Closes the battery hatch in the back of a hand-held pipette and carries the cell. Datum: the axis of the handle's pilot for a 2.2 mm tapping screw; x runs along the grip, y across it.
- Hatch: x 3.85 to 39.55 mm, 23.7 mm wide about y = 0, with a 7.3 mm wide bay reaching round the screw to x −3.65.
- The cover rests on a ledge 2.8 mm below the grip's flat face.
- Beyond the far end, a pocket 6.4 mm wide runs to x 41.2, reaching 1.15 mm above the ledge.
- Cell: 32 x 20.5 x 8 mm, 9 g, from x 6, inside.
- Outside it continues the grip: flat from y −3.5 to 8.5, then falling 1.9 mm over 10.6 mm on the −y side and over 5.6 mm on the other.
- Staff change the cell with a screwdriver.
- Ethanol wipes; 5,000 a year.

One screw is enough if the other end hooks in. A tongue 6 mm wide and 1 mm thick reaches 1.5 mm past the far edge into the pocket. The cover goes in tilted, swings down and is screwed at the datum.

The inside is one flat plane. It sits on the ledge, takes the cell on tape and serves as the mould's parting face. The outside follows the grip, so the thickness runs from 2.8 mm under the flat to about 1.3 mm at the −y edge.

A 4.6 mm counterbore sinks the screw's head and leaves 1 mm of plastic under it. The outline is 0.3 mm smaller than the hatch overall at the grip's face and, with the draft of both, 0.2 mm smaller at the ledge, so it drops in without forcing. It is moulded in PC-ABS to match the grip, with no slides.

The model, in FreeCAD:

```python
"""Battery cover. It carries the cell. A tongue and one screw hold it.

Drawn in the grip's coordinates: the brief's datum is at x 174, y -2.5. The inside lies at z -9.7, and the outside faces -z."""

from math import radians, tan

import FreeCAD as App
import Part
from FreeCAD import Vector

DRAFT, SHUT_OFF = 0.6, 2.2  # degrees: the mould's draft, and the lean of the grip's sides
BOSS_D = 4.6
BODY_X, TOP_X = 123, 223.5
LEVER_Y = 12
BELLY_Y = -17
FLAT_Y = 6
FACE_Z = 12.5
EDGE_Z = 10.6
MID_Y = (LEVER_Y + BELLY_Y) / 2
DOOR_X, DOOR_END, DOOR_W, DOOR_SCREW, TONGUE_W = 178, 213.4, 23.4, (174, MID_Y), 6  # battery cover
CELL_Z = -9.7


def outline(centre, length, width, z, r=0):
    """A rectangle's wire at height z, with its corners rounded to r."""
    x, y = length / 2 - r, width / 2 - r
    corners = [Vector(centre[0] + sx * x, centre[1] + sy * y, z)
               for sx, sy in ((1, 1), (-1, 1), (-1, -1), (1, -1))]
    if not r:
        return Part.makePolygon(corners + corners[:1])
    arcs = [Part.makeCircle(r, c, Vector(0, 0, 1), 90 * i, 90 * i + 90) for i, c in enumerate(corners)]
    edges = []
    for i, arc in enumerate(arcs):
        following = arcs[(i + 1) % 4]
        start = arc.valueAt(arc.LastParameter)
        end = following.valueAt(following.FirstParameter)
        edges += [arc, Part.makeLine(start, end)]
    return Part.Wire(edges)


def pad(centre, length, width, z0, z1, r=0, draft=DRAFT):
    """A rectangle that has its size at z0 and widens toward z1."""
    grow = abs(z1 - z0) * tan(radians(draft))
    return Part.makeLoft([
        outline(centre, length, width, z0, r),
        outline(centre, length + 2 * grow, width + 2 * grow, z1, r + grow if r else 0),
    ], True, True)


def post(centre, d, z0, z1):
    """A boss or cored hole that has its size at z0 and widens toward z1."""
    wide = d / 2 + (z1 - z0) * tan(radians(DRAFT))
    return Part.makeCone(d / 2, wide, z1 - z0, Vector(*centre, z0))


def handle_form():
    """Half of the handle's wider body."""
    lean = EDGE_Z * tan(radians(SHUT_OFF))
    section = [(BELLY_Y, 0), (LEVER_Y, 0), (LEVER_Y - lean, EDGE_Z), (FLAT_Y, FACE_Z),
               (-FLAT_Y, FACE_Z), (BELLY_Y + lean, EDGE_Z), (BELLY_Y, 0)]
    wire = Part.makePolygon([Vector(BODY_X, y, z) for y, z in section])
    return Part.Face(wire).extrude(Vector(TOP_X - BODY_X, 0, 0))


def door_plan(z0, z1):
    """The battery cover's outline, with the tab for its screw."""
    door = pad(((DOOR_X + DOOR_END) / 2, MID_Y), DOOR_END - DOOR_X, DOOR_W, z0, z1, 1)
    tab = pad((DOOR_SCREW[0] + 2, MID_Y), 11, 7, z0, z1, 2)
    return door.fuse(tab).removeSplitter()


inside = -CELL_Z
cover = door_plan(FACE_Z + 1, inside).common(handle_form())
tongue = pad((DOOR_END + 0.25, MID_Y), 2.5, TONGUE_W, inside + 1, inside)
cover = cover.fuse(tongue).removeSplitter()
cover = cover.cut(post(DOOR_SCREW, BOSS_D, inside + 1, FACE_Z + 1))
cover = cover.cut(post(DOOR_SCREW, 2.6, inside, FACE_Z))

result = cover.removeSplitter().mirror(Vector(0, 0, 0), Vector(0, 0, 1))
Part.show(result)
```
